This part joins the equipment cage of a line-hung camera robot to its mast, and is the floor under four swivelling winches. Radii are from the mast's axis; "the arms" are 0, 90, 180 and 270°.

- A 48 mm mast passes through the centre.
- Hub on top: M5 screws at radius 33 on the arms; two 4 mm dowels at radius 33, at 45° and 225°, whose spacing varies slightly.
- Winch swivels at radius 116 on the arms: a 24 mm spigot, M4 screws 16.5 mm to each side, and a 44 mm housing on top. Each winch slides in over the top face from the arm's tip with its housing on; the spigot then goes in from below.
- Cage posts below, with M6 threads at radius 180 on the arms. Each pulls down with up to 80 N.
- Each swivel's bearing, 9 mm above the top face, pushes outward with up to 850 N.
- Lead grommets: 16 mm holes, 52 mm along each arm and 15 mm aside, alternately left and right; one 9 mm hole at radius 46, −64°.
- Outdoors, damp. Five a year. The deburring drum takes 300 mm.

The swivels and posts lie on four lines from the mast, so the plate is a four-armed star. A full disc of the same reach would weigh about 2.1 kg; the star weighs about 0.55 kg.

It is laser-cut from 6 mm 6061-T6 and anodised. A laser is too coarse for the dowel hole, the dowel slot and the spigot holes, so it leaves them small and the mill finishes them and sinks the post screws' seats before anodising. At 404 mm across it does not fit the drum, so the mill breaks its edges.

The arms taper from 62 mm at the root to round tips of 22 mm radius, with 25 mm fillets between them. At the swivel an arm is 52 mm wide, which supports the whole 44 mm housing. The spigot and screw holes leave 18.8 mm of metal there. Post and bearing bend it with 80 × 64 + 850 × 12 = 15,320 N·mm, or 136 MPa, half of yield.

One dowel has a round 4.03 mm hole that places the plate. The other has a slot 5 mm long, pointing at the first, which fixes the angle and takes up the spacing. The post screws are countersunk, so that the housings slide in over them.

The model, in CadQuery:

```python
"""Top cross."""

import math
import cadquery as cq

POST_R = 180
ARMS = (0, 90, 180, 270)
MAST_D = 48
FORK_T = 6
FORK_ROOT = 31
FORK_FILLET = 25
CROSS_TIP = 22
HUB_D = 78
HUB_SCREW_R = 33
HUB_DOWEL = (4, 12)
DOWEL_ANGLE, DOWEL_SLOT = 45, 5  # the first dowel places a plate, and the second clocks it in a slot that points at the first
LEAD_HOLE_D = 16
CROSS_LEAD = (52, 15)
SWIVEL_R = 116
HAND = (1, -1, 1, -1)  # neighbouring winches are turned over, so that their motors face each other
HOUSING_PILOT = 24
HOUSING_SCREW_R = 16.5
LOOP_HOLE_D = 9
LOOP_ANGLE = -58
CLEAR = {2.5: 2.9, 3: 3.4, 4: 4.5, 5: 5.5, 6: 6.6}
SINK = {d: 2.24 * d for d in CLEAR}  # ISO 10642
SLIP = 0.03


def polar(r, angle):
    return (r * math.cos(math.radians(angle)), r * math.sin(math.radians(angle)))


def circle_of(r, count, first):
    return [polar(r, first + 360 * k / count) for k in range(count)]


def in_plan(angle, points):
    c, s = polar(1, angle)
    return [(c * x - s * y, s * x + c * y) for x, y in points]


POSTS = [polar(POST_R, a) for a in ARMS]
HUB_SCREWS = [polar(HUB_SCREW_R, a) for a in ARMS]
HUB_DOWELS = circle_of(HUB_SCREW_R, 2, DOWEL_ANGLE)
SWIVELS = [polar(SWIVEL_R, a) for a in ARMS]
HOUSING_SCREWS = [(SWIVEL_R, HOUSING_SCREW_R), (SWIVEL_R, -HOUSING_SCREW_R)]
FORK_SCREWS = [p for a in ARMS for p in in_plan(a, HOUSING_SCREWS)]
CROSS_LEADS = [p for a, hand in zip(ARMS, HAND) for p in in_plan(a, [(CROSS_LEAD[0], hand * CROSS_LEAD[1])])]
LOOP_HOLE = polar(HUB_D / 2 + 7, LOOP_ANGLE - 6)


def star_outline(reach, tip):
    """Four tapering arms with round tips."""
    span = math.hypot(reach - FORK_ROOT, FORK_ROOT)
    touch = polar(tip, 180 - math.degrees(math.acos(tip / span) + math.atan2(FORK_ROOT, reach - FORK_ROOT)))
    star = cq.Workplane("XY").moveTo(FORK_ROOT, -FORK_ROOT)
    for angle in ARMS:
        right, end, left, next_root = in_plan(angle, [
            (reach + touch[0], -touch[1]), (reach + tip, 0), (reach + touch[0], touch[1]), (FORK_ROOT, FORK_ROOT)])
        star = star.lineTo(*right).threePointArc(end, left)
        if angle != ARMS[-1]:
            star = star.lineTo(*next_root)
    return star.close()


def make_top_cross():
    inner = FORK_ROOT + 1
    return (
        star_outline(POST_R, CROSS_TIP)
        .extrude(FORK_T)
        .edges("|Z")
        .edges(cq.selectors.BoxSelector((-inner, -inner, -1), (inner, inner, FORK_T + 1)))
        .fillet(FORK_FILLET)
        .faces(">Z")
        .workplane(origin=(0, 0, 0))
        .hole(MAST_D + 1)
        .pushPoints(HUB_DOWELS[1:])
        .slot2D(DOWEL_SLOT, HUB_DOWEL[0] + SLIP, DOWEL_ANGLE)
        .cutThruAll()
        .pushPoints(HUB_SCREWS)
        .hole(CLEAR[5])
        .pushPoints(HUB_DOWELS[:1])
        .hole(HUB_DOWEL[0] + SLIP)
        .pushPoints(SWIVELS)
        .hole(HOUSING_PILOT)
        .pushPoints(FORK_SCREWS)
        .hole(CLEAR[4])
        .pushPoints([LOOP_HOLE])
        .hole(LOOP_HOLE_D)
        .pushPoints(CROSS_LEADS)
        .hole(LEAD_HOLE_D)
        .pushPoints(POSTS)
        .cskHole(CLEAR[6], SINK[6], 90)
    )


result = make_top_cross()
```
